- Job: a hip gearmotor in a hopping robot is held only by its front face. This part stops its gearhead from swinging forward or dropping when the robot falls. It must not touch the motor in normal running.
- Gearhead: 32 mm in diameter, lying level, its axis 24.4 mm behind the flat rear face of a 5 mm cross plate.
- To set the belt, the motor moves up to 1 mm toward that plate and 3 mm away from it.
- For service, the motor lifts straight up.
- Beyond the gearhead, the motor's 30 mm can lies in open-topped slots in two 6 mm plates, 0.5 mm clear below and, at the normal setting, 1.5 mm clear in front. The farther plate reaches to 102 mm from the motor's front face; the saddle stands 37 to 42 mm from that face.
- Fixing: two M3 × 10 screws come through the cross plate, 0.5 and 16.5 mm above the motor's axis.
- Load: about 20 N in a hard landing (0.47 kg at 43 m/s²), more in a fall.
- Indoors, dry. Two a year.

A cradle that touched the gearhead would fight the motor's own face mounting each time the belt is set. So the saddle stands clear: 0.2 mm with the motor fully forward, and 1.2 mm in front of it at the normal setting.

That makes it the second catch, not the first. At the normal setting, a motor that tilts forward on its front face is stopped by the farther slotted plate, when the gearhead has moved only 1.5 × 42 / 102 = 0.6 mm at the saddle. A straight drop ends on the plates after 0.5 mm, while the lip is 1.0 mm below the gearhead. The saddle meets the gearhead first only if the front mounting gives way and the whole motor comes forward.

So at the normal setting the saddle as drawn misses its job: the plates stop the gearhead, not the saddle. Once the belt is set, a 1 mm shim must go between saddle and cross plate, and it must come out before the motor is moved forward again. The web then stands 0.2 mm in front of the gearhead and the lip 0.2 mm below it, so the saddle stops a forward tilt before the 0.6 mm, and a straight drop before the 0.5 mm, at which the plates would. A motor that sags on its front face meets the lip and the farther plate about together, at 0.5 × 42 / 102 = 0.2 mm. With the shim in, the screws still hold in 4 mm of thread.

It is a laser-cut piece of 5 mm 6061-T6, set on edge against the cross plate. A 7.2 mm web stands in front of the gearhead. At the bottom it curves on a 16.2 mm radius into a short lip that reaches under the gearhead, 14.5 mm from the plate. The top and rear stay open, so the motor lifts out past it.

The two M3 threads run through the web. The screws enter it by 5 mm, so their ends stay at least 2.4 mm short of the gearhead's side.

CAD program (CadQuery, mm):

```python
"""Motor saddle. Stands just clear of the hip motor's gearhead, to catch it in a fall.

The origin is the middle of the robot's hip axis, with -y forward and +z up. The cross plate's
rear face lies at y = -110.5, and the motor's axis at y = -86.1, z = 4.5.
"""

import math
import cadquery as cq

GEAR_D = 32
CAGE_Y = 143
TRUSS_U = 30
TRUSS_T = 5
TRUSS_IN = CAGE_Y - TRUSS_U - TRUSS_T / 2  # the inner face of a cross plate
SADDLE_X = 34.5
SADDLE_Z = (5, 21)
SMALL_T = 5
CENTRES, MOTOR_RISE = 86.2, 3  # the centres that this belt spans, and their slope
MOTOR_Y, MOTOR_Z = -CENTRES * math.cos(math.radians(MOTOR_RISE)), CENTRES * math.sin(math.radians(MOTOR_RISE))
BELT_SET = (-1, 3)  # a jack screw slides motor and pinion plate: tight, and slack to take the belt off


def side_view(x):
    """A workplane at x with the coordinates (y, z); it extrudes toward +x."""
    return cq.Workplane("YZ", origin=(x, 0, 0))


SADDLE_SCREWS = [(SADDLE_X, z) for z in SADDLE_Z]


def motor_slot(x, r, top, length):
    """The slot, open at the top, in which a hip's gearmotor slides and out of which it lifts."""
    front, back = (MOTOR_Y + slide + s * r for slide, s in zip(BELT_SET, (-1, 1)))
    return (
        side_view(x)
        .moveTo(front, top)
        .lineTo(front, MOTOR_Z)
        .tangentArcPoint((r, -r))
        .lineTo(back - r, MOTOR_Z - r)
        .tangentArcPoint((r, r))
        .lineTo(back, top)
        .close()
        .extrude(length)
    )


saddle = (
    side_view(SADDLE_X - SMALL_T / 2)
    .polyline([(-TRUSS_IN, -14), (-96, -14), (-96, 27), (-TRUSS_IN, 27)])
    .close()
    .extrude(SMALL_T)
    .edges(">Y and <Z")
    .fillet(1)
    .cut(motor_slot(SADDLE_X - SMALL_T / 2, GEAR_D / 2 + 0.2, 27, SMALL_T))
)

screw_holes = (
    cq.Workplane("XZ", origin=(0, -TRUSS_IN, 0))
    .pushPoints(SADDLE_SCREWS)
    .circle(3 / 2)
    .extrude(-(TRUSS_IN + MOTOR_Y))
)

result = saddle.cut(screw_holes)
```
